This plate joins a 249 kg sprue picker to the top of a moulding press. 200 are needed a year.

Datum: the plate's centre, x along it, y across it.

- Below: the press's flat platen, with M16 threads at x = ±357, ±427, ±497 and ±567, y = ±72.
- Above, welded on: two steel ribs 12 mm thick, across the plate at x = -134 and x = 110, from y = -87 to 37.
- Also welded on: two 12 mm gussets along y = -45, running outward from the ribs to x = -465 and x = 441.
- Load: the picker's weight and tilting moments of 2.5 kN m about the y axis and 0.4 kN m about the x axis.
- The M16 bolts must go in from above beside the gussets.
- Indoor shop with oil mist.

The bolts sit far outside the ribs, so the plate has to carry the tilting moment out to them in bending. The two bolt groups are 924 mm apart between centres, so each takes 2500 / 0.924 = 2.7 kN. At the rib that gives 2.7 kN x 352 mm = 950 N m. A section of 190 x 20 then sees 75 MPa even without help from the gussets, about a third of the yield of S235. The smaller moment adds about 350 N a bolt.

That steel welds readily to the ribs. Flat bar already has the width and thickness, so it is only sawn to 1190 mm and drilled in a jig. The length leaves 28 mm beyond the last hole centres, and the width leaves 23 mm beside them.

The sixteen holes are 18 mm, which gives each M16 bolt 2 mm of play for the platen's hole positions. A 24 mm bolt head clears the gusset's face by 9 mm.

The part in CadQuery (millimetres):

```python
"""Foot plate."""

import cadquery as cq

FOOT_L, FOOT_W, FOOT_T = 1190, 190, 20
FOOT_ROWS, FOOT_FIRST, FOOT_PITCH, FOOT_HOLE = 144, 357, 70, 18  # M16 bolts into the press's platen


def both(half):
    return (-half, half)


def row(first, pitch, count):
    return [first + pitch * k for k in range(count)]


result = (
    cq.Workplane("XY")
    .box(FOOT_L, FOOT_W, FOOT_T, centered=(True, True, False))
    .faces(">Z")
    .workplane(origin=(0, 0, FOOT_T))
    .pushPoints([(side * x, y) for side in (1, -1) for x in row(FOOT_FIRST, FOOT_PITCH, 4) for y in both(FOOT_ROWS / 2)])
    .hole(FOOT_HOLE)
)
```
